A floating cable, 8 mm thick, enters a pool robot downward through a soft strain relief. This part carries the relief, leads the cable aft and anchors it. Datum: the relief's axis at its seat.

- Relief: 23 across at the seat. Its spigot is 15.2 across and 8 long, with soft ribs to 16.2.
- Cable: turns aft on a 24 radius, then runs level with its middle 23 below the datum.
- Chassis notch: 14 wide, floor 29.7 below, in a wall that lies from 26 to 29 behind.
- Front panel: passes over the cable's path with its edge 9 below the datum, in a slot 16 wide.
- Anchorage: two chassis posts 15 apart, 53 behind, tops 20 below, with 2.3 pilot holes. Between them are two saddles with a 6 gap; their groove's floor is 26 below.
- Chassis side wall: 10.6 to the right of the relief's axis, at the height of the posts' tops.
- A pull of 100 N on the cable must not reach its plug.
- The cable is threaded in without its plug.
- Pool water and sun; 30,000 a year.

The pull should end in the chassis, close to where the cable comes in. One ASA moulding therefore does three jobs in a row: cup, trough and clamp.

The cup's bore narrows from 15.5 mm at its mouth to 15.3 mm at the spigot's end, so the relief's ribs bite when it is pushed in. The trough has 2.5 mm walls and is 13.6 mm wide, which passes the chassis notch. Its walls are cut down to the front panel's edge, which then holds them down.

The clamp is a plate 3.5 mm thick on the two posts. It leaves 6 mm over the saddles for an 8 mm cable, and a 1.5 mm tooth kinks the cable between them. Whether that holds 100 N must be tested.

The trough's floor ends 36.5 mm behind the datum and the clamp begins at 41.8 mm. The cable is threaded through this gap, and the mould can form both without a slide. Along the trough the outsides of its walls lean outward as they rise, for the lower half of the mould. Carried on above the clamp's plate, that lean would be an undercut for the upper half, of 0.09 mm a side over 7.5 mm of height. From just ahead of the plate they therefore lean inward by 0.7°, which thins the walls to 2.2 mm at their top. The parting line climbs to that top on a slope ahead of the plate.

The model, in build123d:

```python
"""Cable holder. Its origin lies on the relief's axis, 123 below the datum at the seat; y points forward, z up.
The constants give places in the robot, counted from the robot's own origin."""

import math
from build123d import *

CUT = Mode.SUBTRACT
SIDES = (-1, 1)  # left, right
DRAFT = 0.7  # degrees, on hidden moulded walls
FAR = 230  # beyond every outer face
BIG, BIG_SHORT, MIDDLE, SMALL = (4.2, 16, 8, 3.4), (4.2, 13, 8, 3.4), (3.5, 13, 6.6, 2.8), (2.9, 9.5, 5.5, 2.4)
CLEAR = {BIG: 4.6, BIG_SHORT: 4.6, MIDDLE: 3.9, SMALL: 3.2}
PANEL_SLOT = [(120, 101.5), (120.5, 114), (136.5, 114)]  # the cable's trough passes under its right corner, behind the strain relief
CABLE_D = 8
RELIEF_X = 128
RELIEF_Y = 198
RELIEF_Z = 123
RELIEF_R = 11.5
CUP_FLARE = 10
CABLE_Z, HOLDER_TIP, TROUGH_END = 100, 93, 156.5
FLOOR_END = TROUGH_END + 5  # the cable is threaded between the trough's floor and the clamp
CLAMP_Y = 145
CLAMP_SPAN = 15
CLAMP_GAP = 6
CLAMP_T = 3.5
CLAMP_TOOTH = 1.5
CLAMP_Z, CLAMP_SCREWS = CABLE_Z + CLAMP_GAP / 2, [(RELIEF_X + s * CLAMP_SPAN / 2, CLAMP_Y) for s in SIDES]


def shape(points, plane=Plane.XY):
    """A closed sketch on a plane."""
    flat = [Vector(*p[:2]) for p in points]
    stops = []
    for k, p in enumerate(points):
        here, how = flat[k], p[2] if len(p) > 2 else 0
        if how == "arc" or not how:
            stops.append((here, how))
            continue
        back, on = (flat[k - 1] - here).normalized(), (flat[(k + 1) % len(flat)] - here).normalized()
        half = math.acos(back.dot(on)) / 2
        stops += [(here + back * (how / math.tan(half)), 0), (here + (back + on).normalized() * (how / math.sin(half) - how), "arc"), (here + on * (how / math.tan(half)), 0)]
    edges = []
    for k, (here, how) in enumerate(stops):
        (ahead, next_how), behind = stops[(k + 1) % len(stops)], stops[k - 1][0]
        if how:
            edges.append(Edge.make_three_point_arc(behind, here, ahead))
        elif not next_how:
            edges.append(Edge.make_line(here, ahead))
    face = Face(Wire(edges))
    return (face if face.normal_at().Z > 0 else -face).moved(plane.location)


def inset(points, by):
    """The outline moved inward, or outward if by is negative."""
    flat = [Vector(*p[:2]) for p in points]
    turn = math.copysign(1, sum(a.cross(b).Z for a, b in zip(flat, flat[1:] + flat[:1])))
    moved = []
    for k, p in enumerate(points):
        come, go = (flat[k] - flat[k - 1]).normalized(), (flat[(k + 1) % len(flat)] - flat[k]).normalized()
        q = flat[k] + Vector(0, 0, turn).cross(come + go) * (by / (1 + come.dot(go)))
        rest = [how if how == "arc" else max(how - by * math.copysign(1, turn * come.cross(go).Z), 0.5) for how in p[2:] if how]
        moved.append((q.X, q.Y, *rest))
    return moved


def oblong(wide, high, corner=0, at=(0, 0)):
    return [(at[0] + a * wide / 2, at[1] + b * high / 2, corner) for a, b in ((1, -1), (1, 1), (-1, 1), (-1, -1))]


def level(z):
    return Plane.XY.offset(z)


def across(y):
    """The plane at y, drawn in x and z."""
    return Plane.XZ.offset(-y)


def lengthwise(x):
    """The plane at x, drawn in y and z."""
    return Plane.YZ.offset(x)


def drafted(points, plane, start, end, angle=DRAFT):
    """Two sketches for a loft that narrows from start to end; a negative angle widens it."""
    return [shape(points, plane(start)), shape(inset(points, abs(end - start) * math.tan(math.radians(angle))), plane(end))]


def turned(points):
    """Half a section about z, to revolve."""
    return shape(points, Plane.XZ)


def holder_body(w):
    """The cup under the strain relief and the trough that takes the cable aft."""
    r, half, tip = RELIEF_R - 1.4 - w, CABLE_D / 2 + 2.8 - w, HOLDER_TIP + w
    with BuildPart() as body:
        revolve(turned([(0, tip), (3.5 - w / 2, tip), (r - 0.2, tip + 11 - w * 0.3, 12 - w), (r, RELIEF_Z - CUP_FLARE), (RELIEF_R - w * 1.5, RELIEF_Z), (0, RELIEF_Z)]), Axis.Z)
        extrude(shape([(half + 0.1, RELIEF_Z), (-half - 0.1, RELIEF_Z), (0.25 - half, tip + 0.5, half - 0.6), (half - 0.25, tip + 0.5, half - 0.6)], across(-1.5)), RELIEF_Y - CLAMP_Y - 6 + w)
    return body.part


def over_trough():
    """The trough's walls are lowered to the front panel's rim, which holds them down."""
    return Solid.extrude(shape([(-RELIEF_R + 1, RELIEF_Z), (-RELIEF_R, PANEL_SLOT[1][1]), (-FAR, PANEL_SLOT[1][1]), (-FAR, RELIEF_Z)], lengthwise(-40)), (80, 0, 0))


def under_clamp():
    """The trough's floor ends before the clamp."""
    y = FLOOR_END - RELIEF_Y
    return Solid.extrude(shape([(y, CLAMP_Z), (y + 0.8, HOLDER_TIP - 5), (-FAR, HOLDER_TIP - 5), (-FAR, CLAMP_Z)], lengthwise(-40)), (80, 0, 0))


back, front = CLAMP_Y - 6 - RELIEF_Y, TROUGH_END - 0.3 - RELIEF_Y
half, lean = CABLE_D / 2 + 2.6, (RELIEF_Z - CLAMP_Z) * math.tan(math.radians(DRAFT))
outsides = [(CLAMP_Z, half, front + 2), (RELIEF_Z, half - lean, front + 12)]  # of the trough at the clamp: z, half width, front end
with BuildPart() as holder:
    add(holder_body(0))
    add([holder_body(2.5), over_trough(), under_clamp()], mode=CUT)
    for s in SIDES:  # the upper half of the mould forms these outsides, so they lean inward; the parting line climbs the slope at their front end
        loft([shape([(s * x, y), (s * 12, y), (s * 12, back), (s * x, back)], level(z)) for z, x, y in outsides], ruled=True, mode=CUT)
    loft(drafted(oblong(CLAMP_SPAN + 5.8, front - back, 2, (0, (back + front) / 2)), level, CLAMP_Z, CLAMP_Z + CLAMP_T), ruled=True)
    loft(drafted(oblong(CABLE_D - 0.6, 2.4, at=(0, CLAMP_Y - RELIEF_Y)), level, CLAMP_Z, CLAMP_Z - CLAMP_TOOTH, 20), ruled=True)
    with Locations([(x - RELIEF_X, y - RELIEF_Y, CLAMP_Z) for x, y in CLAMP_SCREWS]):
        Cylinder(CLEAR[SMALL] / 2, 2 * CLAMP_T, mode=CUT)

result = holder.part
```
